A 24-port patch panel needs a carrier that fills 1U of a 19-inch rack and presents a clean front. Measured from the centre of the front face, four M6 rack screws stand at 465.1 x 31.75 mm, the outline may reach 483 x 44 mm, and everything behind must pass 450 mm between the posts. Three modules, 146 x 38 mm and 147.3 mm apart, press against the back, each screwed to two M3 weld studs that stand there on the centre line, 67 mm to either side of the module's middle; each sends a jack block of 123.5 x 16 mm through the face on the centre line, and eight 3 mm lights, 15.5 mm apart and 10.5 mm above it. Their wire terminals begin 18.1 mm behind the front and must stay open above and below. A wiring tool drives any module forward with 130 N. The carrier is earthed by the rack's screws, is handled bare-handed, may weigh 370 g, and is needed 20,000 times a year.

The blow decides the section. At mid-span it bends the frame with 130 x 465.1 / 4 = 15,100 N·mm, far too much for a flat sheet with windows, so both long edges fold back. They stop at 18 mm, just before the terminals.

The folds are 441 mm long, to pass the posts. Beyond them the flat ear sees 130 x 12.05 / 13.95 = 112 MPa in 1.5 mm DC01 steel. A 2 mm sheet would weigh about 440 g.

At this volume the frame comes from a progressive die. The six studs, 5 mm across, 10 mm long and tapped M3, are welded on by capacitor discharge before the frame is powder coated. The coat would insulate the frame from the rack, so an 11 mm pad behind each rack slot is masked and stays bare, and the studs' threads are plugged. The model below still lacks the studs, the coat and the bare pads. A 1.5 mm slot at each end of a fold keeps the sheet from tearing. The windows are 124.2 x 16.5 mm, and each light has a 3.4 mm notch that opens into the window, since a separate hole would leave a sliver of steel. Rack slots of 10.2 x 7 mm allow for posts that are out of place. The cut edges of the face and the long rear edges of the folds are broken by 0.25 mm for the hands. The folds' rear corners are rounded to 2 mm, so the same break runs on round them and down the short ends.

The part in FreeCAD (millimetres):

```python
"""Frame."""

import math
import FreeCAD as App
import Part
from FreeCAD import Vector

PANEL_L, PANEL_H, PANEL_R = 482.6, 43.7, 4.5
SHEET, FOLD_R = 1.5, 1
RACK_X, RACK_Y = 465.1, 31.75  # EIA-310 hole centres
SLOT_L, SLOT_W = 10.2, 7
FLANGE_L = 441
RELIEF_W, RELIEF_D = SHEET, FOLD_R + 1.5 * SHEET  # a slot at each end of a fold, which would tear without
FLANGE_D, FLANGE_R = 18, 2  # depth and rear corners
EDGE_BREAK = 0.25  # brushed onto the cut edges
GROUPS, GROUP_PITCH = 3, 147.3
PORTS, PORT_PITCH = 8, 15.5
WINDOW_L, WINDOW_H, WINDOW_R = 124.2, 16.5, 0.5
LED_Y, LED_NOTCH = 10.5, 3.4


def row(count, pitch):
    return [(i - (count - 1) / 2) * pitch for i in range(count)]


def plate(length, height, radius):
    box = Part.makeBox(length, height, SHEET, Vector(-length / 2, -height / 2, 0))
    return box.makeFillet(radius, [e for e in box.Edges if e.BoundBox.ZLength > SHEET / 2])


def slot(x, y, length, width, angle=0):
    s, r = (length - width) / 2, width / 2
    wire = Part.Wire([
        Part.LineSegment(Vector(-s, -r, 0), Vector(s, -r, 0)).toShape(),
        Part.Arc(Vector(s, -r, 0), Vector(s + r, 0, 0), Vector(s, r, 0)).toShape(),
        Part.LineSegment(Vector(s, r, 0), Vector(-s, r, 0)).toShape(),
        Part.Arc(Vector(-s, r, 0), Vector(-s - r, 0, 0), Vector(-s, -r, 0)).toShape(),
    ])
    solid = Part.Face(wire).extrude(Vector(0, 0, SHEET))
    return solid.rotated(Vector(0, 0, 0), Vector(0, 0, 1), angle).translated(Vector(x, y, 0))


PORT_X = row(PORTS, PORT_PITCH)

top, outer = PANEL_H / 2, FOLD_R + SHEET
diagonal = math.sqrt(0.5)


def point(y, z):
    return Vector(-FLANGE_L / 2, y, z)


profile = Part.Wire([
    Part.Arc(
        point(top - outer, 0),
        point(top - outer + outer * diagonal, outer - outer * diagonal),
        point(top, outer),
    ).toShape(),
    Part.LineSegment(point(top, outer), point(top, FLANGE_D)).toShape(),
    Part.LineSegment(point(top, FLANGE_D), point(top - SHEET, FLANGE_D)).toShape(),
    Part.LineSegment(point(top - SHEET, FLANGE_D), point(top - SHEET, outer)).toShape(),
    Part.Arc(
        point(top - SHEET, outer),
        point(top - outer + FOLD_R * diagonal, outer - FOLD_R * diagonal),
        point(top - outer, SHEET),
    ).toShape(),
    Part.LineSegment(point(top - outer, SHEET), point(top - outer, 0)).toShape(),
])
flange = Part.Face(profile).extrude(Vector(FLANGE_L, 0, 0))
rear = [e for e in flange.Edges if e.CenterOfMass.z > FLANGE_D - 0.01]
flange = flange.makeFillet(FLANGE_R, [e for e in rear if e.Length < 2 * SHEET])
rear = [e for e in flange.Edges if e.CenterOfMass.z > FLANGE_D - 0.01]
flange = flange.makeChamfer(EDGE_BREAK, [e for e in rear if e.Length > FLANGE_L / 2])

window = plate(WINDOW_L, WINDOW_H, WINDOW_R)
windows = [window.translated(Vector(g, 0, 0)) for g in row(GROUPS, GROUP_PITCH)]

folds = [
    Part.makeBox(FLANGE_L, 2 * outer, SHEET, Vector(-FLANGE_L / 2, y - outer, 0))
    for y in row(2, PANEL_H)
]
reliefs = [
    slot(x, y, 2 * RELIEF_D, RELIEF_W, 90)
    for x in row(2, FLANGE_L + RELIEF_W) for y in row(2, PANEL_H)
]
rack_slots = [slot(x, y, SLOT_L, SLOT_W) for x in row(2, RACK_X) for y in row(2, RACK_Y)]
arches = [  # an arch for each LED
    slot(g + x, LED_Y / 2, LED_Y + LED_NOTCH, LED_NOTCH, 90)
    for g in row(GROUPS, GROUP_PITCH) for x in PORT_X
]

frame = plate(PANEL_L, PANEL_H, PANEL_R)
for cutters in (folds, reliefs, rack_slots, windows, arches):
    frame = frame.cut(cutters)
frame = frame.removeSplitter()
frame = frame.makeChamfer(EDGE_BREAK, [
    e for e in frame.Edges
    if e.BoundBox.ZLength < SHEET / 2 and e.Length < FLANGE_L / 2  # all but the folds' roots
])

result = frame.fuse(flange).fuse(flange.mirror(Vector(0, 0, 0), Vector(0, 1, 0))).removeSplitter()
Part.show(result)
```
